Where a tail boom leaves an aircraft's wing stub, its metal socket needs a smooth cover. The cover carries no boom load. It is slid on from behind, before the boom goes in. 30 a year.

Datum: point P on the boom's axis, which rises 9.5° toward the rear.

- Socket: 29.5 mm in diameter, from 18 mm ahead of P to 64 mm behind. The 26 mm boom continues aft.
- Ahead of the socket a bracket stands up to 17 mm outboard of the axis and 8.5 mm above it.
- An M4 bolt, head 7.6 mm across, enters from below 55 mm behind P.
- Stub's upper skin: about 3 mm above P at 65 mm ahead of it, falling to the trailing edge 24 mm behind P and 14 mm below.
- The skin has a notch for the socket, 34.6 mm wide, from 65 mm ahead of P to the trailing edge, where it is open. The cover must close it.
- Under the notch the lower skin runs on to the trailing edge. Its inside is 16 mm below P and rises toward the rear.
- Painted, outdoors.

The cover blends a round boom into a curved skin and has to clear a socket, a bracket and a bolt. That shape suits powder-printed PA12, filled and painted.

Outside, it is a slender pod about 210 mm long. It begins almost level with the skin, swells to 46 mm wide over the socket and narrows to 31 mm round the boom. Its underside follows the upper skin with 0.15 mm for glue.

The bore is 29.8 mm over the socket and 26.3 mm behind it. The larger bore runs out at the front, so the piece slides on along the axis. A side pocket with 0.3 mm of play passes the bracket. Where the socket ends, about 2 mm of wall remains above and beside it, and 1.5 mm below.

A keel 34 mm wide fills the notch near the trailing edge, with 0.3 mm on each side. Without it the skin would stay open there to air and rain. The keel ends 18 mm behind P, so it does not close the last 6 mm of the notch. A step just under 2 mm deep is left there, down to the lower skin. It must be filled flush with epoxy filler once the cover is glued on, and painted.

A 9 mm hole below lets the bolt's head and its key through, so the boom can be taken off with the cover in place.

The part in build123d (millimetres):

```python
"""Left boom fairing. Slides on over the boom's root; its keel closes the upper shell's notch at the trailing edge.
Built in the aircraft's frame: P is at (305, 1010, 14), x runs outboard, y aft and z up."""

import math
from bisect import bisect
from functools import cache
from build123d import *

GLUE, PLAY = 0.15, 0.3  # bond line, gap round a cover
CUT = Mode.SUBTRACT
BODY_ROWS = [(0, -3, 1200, 105, 78, 2.0), (32, 5, 1190, 104, 77, 2.0), (62, 35, 1150, 96, 72, 1.9), (84, 95, 1108, 83, 64, 1.7),
             (106, 195, 1084, 66, 53, 1.5), (124, 315, 1073, 54, 44, 1.35), (138, 440, 1067, 48, 38, 1.25), (150, 555, 1063, 43, 34, 1.2),
             (172, 625, 1056, 38, 29, 1.15), (215, 682, 1045, 32, 22, 1.1), (262, 730, 1037, 28, 18, 1.05), (300, 765, 1033, 25, 16, 1),
             (335, 768, 1034, 25, 16, 1), (370, 771, 1035, 25, 16, 1)]  # x, leading edge, trailing edge, height, depth, crest shift
BODY_WALL = 1.5
ROOT_X = 335
LINE_R = 0.75
LINE_DEPTH = 0.25
LINE_START = 0.02
HARD_POINT = (322, 331)
BOOM_X = 305
BOOM_Y = 1010
BOOM_Z = 14
BOOM_RISE = 9.5
BOOM_D = 26
SLEEVE_L = 80
BOOM_BOLT = 55
FAIRING_ROWS = [(878, 5, 14, 9), (900, 14, 12, 15), (940, 21, 8, 21), (985, 23, 9, 20), (1020, 20, 16, 18), (1050, 18, 21, 17.5), (1072, 17, 24.5, 17), (1092, 15.5, 28, 15.5)]
KEEL_W = 34
KEEL_Y = (1008, 1028)
ROOT_D = 29.5
ROOT_Z = (-18, 64)
TONGUE_X = (3.5, 11)
CHEEK_TOP = 8.5


def block(x0, x1, y0, y1, z0, z1, mode=Mode.ADD):
    """A box between its faces."""
    with Locations(((x0 + x1) / 2, (y0 + y1) / 2, (z0 + z1) / 2)):
        Box(abs(x1 - x0), abs(y1 - y0), abs(z1 - z0), mode=mode)


def rod(d, start, end, mode=Mode.ADD):
    """A cylinder between two points."""
    way = Vector(end) - Vector(start)
    with Locations(Plane(start, z_dir=way)):
        Cylinder(d / 2, way.length, align=(Align.CENTER, Align.CENTER, Align.MIN), mode=mode)


def post(d, z0, z1, mode=Mode.ADD):
    rod(d, (0, 0, z0), (0, 0, z1), mode)


def outline(corners, radius=0, grow=0):
    """A polygon with round corners, grown or shrunk all round."""
    if sum(a[0] * b[1] - a[1] * b[0] for a, b in zip(corners, corners[1:] + corners[:1])) < 0:
        corners = corners[::-1]
    with BuildSketch() as sketch:
        Polygon(*corners, align=None)
        if grow:
            offset(amount=grow, kind=Kind.INTERSECTION)
        if radius:
            fillet(sketch.vertices(), radius + grow)
    return sketch.sketch


def prism(sketch, z0, z1, mode=Mode.ADD, plane=Plane.XY):
    """A sketch extruded between two offsets of a plane."""
    add([Solid.extrude(plane.offset(z0) * face, plane.z_dir * (z1 - z0)) for face in sketch.faces()], mode=mode)


def along(sketch, x0, x1, mode=Mode.ADD):
    """A sketch in y and z, extruded along x."""
    prism(sketch, x0, x1, mode, Plane.YZ)


def circle_of(count, pitch, start=0):
    return [(pitch / 2 * math.cos(a), pitch / 2 * math.sin(a)) for a in (math.radians(start + 360 * k / count) for k in range(count))]


def sided(part, side):
    """The piece for the left side (1), or its mirror image for the right (-1)."""
    return part if side > 0 else mirror(part, Plane.YZ)


def solve(rising, low, high):
    """Where a rising function passes zero."""
    for _ in range(36):
        middle = (low + high) / 2
        low, high = (middle, high) if rising(middle) < 0 else (low, middle)
    return high


class Skin:
    """A surface of aerofoils along x. side is 1 above the chord plane and -1 below; a runs from the leading edge (0) to the trailing edge (1)."""

    def __init__(self, row, stations):
        self.row, self.stations = row, stations

    def chord(self, x, share):
        lead, trail = self.row(x)[1:3]
        return lead + share * (trail - lead)

    def outside(self, x, a, side):
        top, bottom, crest = self.row(x)[3:]
        s = a * a / (a * a + crest * (1 - a * a))
        thickness = 2.969 * math.sqrt(s) - 1.26 * s - 3.516 * s**2 + 2.843 * s**3 - 1.036 * s**4  # NACA four-digit form
        return x, self.chord(x, a * a), side * (math.copysign(1, a) * (top if side > 0 else bottom) * thickness + 0.4 * s)

    def normal(self, x, a, side):
        u, v = ([q - p for p, q in zip(self.outside(x - dx, a - da, side), self.outside(x + dx, a + da, side))] for dx, da in ((0.05, 0), (0, 0.001)))
        n = (u[1] * v[2] - u[2] * v[1], u[2] * v[0] - u[0] * v[2], u[0] * v[1] - u[1] * v[0])
        return [side * c / math.hypot(*n) for c in n]

    def point(self, x, a, side, depth=0):
        return tuple(p - depth * n for p, n in zip(self.outside(x, a, side), self.normal(x, a, side)))

    def place(self, x, y):
        lead, trail = self.row(x)[1:3]
        return math.sqrt(max(y - lead, 0) / (trail - lead))

    def height(self, x, y, side, depth=0):
        """z of the surface that lies depth inside the skin."""
        u, v = x, y
        for _ in range(8 if depth else 0):
            n = self.normal(u, self.place(u, v), side)
            u, v = x + depth * n[0], y + depth * n[1]
        return self.point(u, self.place(u, v), side, depth)[2]

    def least(self, spots, side, depth):
        return side * min(side * self.height(x, y, side, depth) for x, y in spots)

    def seat(self, x, y, side, depth=0):
        """A place on the skin, its Z pointing out."""
        a = self.place(x, y)
        return Plane(self.point(x, a, side, depth), z_dir=self.normal(x, a, side)).location

    def curve(self, x, places, side, depth, flat):
        points = [self.point(x, a, side, depth) for a in places]
        return Edge.make_spline([(x if flat else p[0], *p[1:]) for p in points], parameters=list(range(len(points))))

    @cache
    def half(self, side, depth=0, past=0):
        """All that lies under one side's surface, down to well beyond the chord plane."""
        first, *middle, last = self.stations
        wires, floor = [], -side * (60 + past)
        for x in (first - past, *middle, last + past):
            edge = self.curve(x, [k / 20 for k in range(-1, 22)], side, depth, x not in middle)
            a, b = edge @ 0, edge @ 1
            wires.append(Wire([edge, *Wire.make_polygon([b, (b.X, b.Y, floor), (a.X, a.Y, floor), a], close=False).edges()]))
        return Solid.make_loft(wires)

    def layer(self, corners, side, outer, inner, margin=12):
        """The layer between two depths, a little larger than the corners."""
        x0, x1 = min(x for x, _ in corners) - margin, max(x for x, _ in corners) + margin
        places = [self.place(x + i * margin, y + j * margin) for x, y in corners for i in (-0.7, 0.7) for j in (-0.7, 0.7)]
        places = [min(places) + (max(places) - min(places)) * k / 9 for k in range(10)]
        wires, steps = [], 12 if x1 - x0 < 200 else 24
        for k in range(steps + 1):
            a, b = (self.curve(x0 + (x1 - x0) * k / steps, places, side, depth, k in (0, steps)) for depth in (outer, inner))
            wires.append(Wire([a, Edge.make_line(a @ 1, b @ 1), b, Edge.make_line(b @ 0, a @ 0)]))
        return Solid.make_loft(wires)

    def whole(self, x0, x1, depth=0, end=1.0):
        """Both sides in one solid, from the leading edge to a share of the chord."""
        wires = []
        for x in (x0, x1):
            points = [self.point(x, math.sqrt(end) * abs(k) / 16, 1 if k > 0 else -1, depth) for k in range(-16, 17)]
            edge = Edge.make_spline([(x, *p[1:]) for p in points], parameters=list(range(33)))
            wires.append(Wire([edge, Edge.make_line(edge @ 1, edge @ 0)]))
        return Solid.make_loft(wires, ruled=True)

    def nose(self, xs, end, outer, inner):
        """The layer between two depths round the leading edge; end gives how far it reaches at x on each side."""
        wires = []
        for x in xs:
            runs = [[self.point(x, end(x, side) * k / 6, side, depth) for side in (-1, 1) for k in (range(6, 0, -1) if side < 0 else range(7))] for depth in (outer, inner)]
            a, b = (Edge.make_spline([(x if x in (xs[0], xs[-1]) else p[0], *p[1:]) for p in run], parameters=list(range(13))) for run in runs)
            wires.append(Wire([a, Edge.make_line(a @ 1, b @ 1), b, Edge.make_line(b @ 0, a @ 0)]))
        return Solid.make_loft(wires)

    def chordwise_line(self, x):
        """The centre line of a panel line's round, from near the leading edge to beyond the trailing edge."""
        first = math.sqrt(LINE_START)
        return self.curve(x, [first + (1.003 - first) * k / 20 for k in range(21)], 1, LINE_DEPTH - LINE_R, False)

    def line_between(self, start, end):
        """The centre line of a panel line's round that is straight in plan."""
        spots = [[a + (b - a) * k / 16 for a, b in zip(start, end)] for k in range(17)]
        return Edge.make_spline([self.point(x, self.place(x, y), 1, LINE_DEPTH - LINE_R) for x, y in spots])

    def between(self, upper, lower):
        top, bottom = Edge.make_spline(upper), Edge.make_spline(lower)
        return Face(Wire([bottom, Edge.make_line(lower[-1], upper[-1]), top, Edge.make_line(upper[0], lower[0])]))

    def rib(self, faces, y0, y1, depth):
        """A rib's outline in y and z, which both its faces keep inside the skin."""
        ys = [y0 + (y1 - y0) * (k / 22) ** 1.8 for k in range(23)]
        return self.between(*([(y, self.least([(x, y) for x in faces], side, depth)) for y in ys] for side in (1, -1)))

    def hoop(self, faces, depth, limit=None, steps=20):
        """A frame's outline in x and z, all round or out to a limit."""
        z = lambda x, side: self.least([(x, y) for y in faces], side, depth)
        if limit:
            xs = [limit * k / steps for k in range(-steps, steps + 1)]
            return self.between(*([(x, z(x, side)) for x in xs] for side in (1, -1)))
        width = solve(lambda x: 0.05 + z(x, -1), 0, ROOT_X)
        xs = [width * math.sin(math.pi / 2 * k / steps) for k in range(1 - steps, steps)]
        return Face(Wire([Edge.make_spline([(width, 0), *((x, z(x, 1)) for x in xs[::-1]), (-width, 0), *((x, z(x, -1)) for x in xs)], periodic=True)]))

    def hinge(self, x, share):
        """A point of a hinge line, and half the thickness there."""
        top, bottom = (self.outside(x, math.sqrt(share), side) for side in (1, -1))
        return Vector(x, top[1], (top[2] + bottom[2]) / 2), (top[2] - bottom[2]) / 2

    def hinge_frame(self, x, share):
        """X along the hinge, Y aft, Z up."""
        at = self.hinge(x, share)[0]
        way = (self.hinge(x + 1, share)[0] - at).normalized()
        return Plane(at, x_dir=way, z_dir=way.cross(Vector(0, 1, 0))).location


def body_control(u):
    """The cubic B-spline of the body's rows."""
    k = min(int(u), len(BODY_ROWS) - 3)
    t = u - k
    rows = [BODY_ROWS[i] if i >= 0 else (-BODY_ROWS[1][0], *BODY_ROWS[1][1:]) for i in range(k - 1, k + 3)]
    weights = ((1 - t) ** 3, 3 * t**3 - 6 * t**2 + 4, -3 * t**3 + 3 * t**2 + 3 * t + 1, t**3)
    return [sum(w * r for w, r in zip(weights, column)) / 6 for column in zip(*rows)]


BODY_TABLE = [body_control(k / 400) for k in range(400 * len(BODY_ROWS) - 400)]


def body_row(x):
    k = min(bisect(BODY_TABLE, abs(x), key=lambda row: row[0]), len(BODY_TABLE) - 1)
    a, b = BODY_TABLE[k - 1], BODY_TABLE[k]
    return [p + (q - p) * (abs(x) - a[0]) / (b[0] - a[0]) for p, q in zip(a, b)]


BODY_STEPS = 2 * len(BODY_ROWS) - 3
BODY = Skin(body_row, [math.copysign(body_control(abs(k) / 2)[0], k) for k in range(-BODY_STEPS, BODY_STEPS + 1)])
IN_BODY = BODY_WALL + GLUE


def pod(rows, wall=0, fullness=2.0, ends=(0, 0), seam=-81, curl=0):
    """A loft along y through rows (y, middle x, half width, bottom, widest line, top); with a wall, the room inside. curl turns its top toward +x."""
    wires = []
    for k, (y, x, half, bottom, mid, top) in enumerate(rows):
        y += ends[0] * (k == 0) + ends[1] * (k == len(rows) - 1)
        power = 2 / (2 + (fullness - 2) * min(1, 2 - 2 * k / (len(rows) - 1)))
        bent = lambda v: math.copysign(abs(v) ** power, v)
        points = [(x + (half - wall) * bent(u), y, mid + ((top - mid if v > 0 else mid - bottom) - wall) * bent(v)) for u, v in circle_of(20, 2, seam)]
        wires.append(Wire([Edge.make_spline([(u + curl * max(w, 0) ** 2, v, w) for u, v, w in points], periodic=True)]))
    return Solid.make_loft(wires)


def spot(place, *point):
    return (place * Pos(*(point or (0, 0, 0)))).position


def way(place, *vector):
    return spot(place, *(vector or (0, 0, 1))) - spot(place)


ON_BOOM = Pos(BOOM_X, BOOM_Y, BOOM_Z) * Rot(BOOM_RISE - 90, 0, 0)  # Z along the boom, Y down
CHEEK_X = (BOOM_X + TONGUE_X[1], HARD_POINT[0])
side = 1

faces = BOOM_X - KEEL_W / 2, BOOM_X + KEEL_W / 2
keel = [(y, BODY.least([(x, y) for x in faces], -1, IN_BODY)) for y in KEEL_Y] + [(KEEL_Y[1], 10), (KEEL_Y[0], 12)]
with BuildPart() as part:
    add(pod([(y, BOOM_X, half, z - high, z, z + high) for y, half, z, high in FAIRING_ROWS]))
    add(BODY.half(1, -GLUE), mode=CUT)
    along(outline(keel), *faces)
    with Locations(ON_BOOM):
        post(ROOT_D + 2 * GLUE, -100, ROOT_Z[1] + GLUE, CUT)
        post(BOOM_D + 0.3, 0, SLEEVE_L + 20, CUT)
        block(0, CHEEK_X[1] - BOOM_X + PLAY, -CHEEK_TOP - PLAY, 20, -100, ROOT_Z[0], CUT)
        rod(9, (0, 0, BOOM_BOLT), (0, 30, BOOM_BOLT), CUT)

result = sided(part.part, side)
```
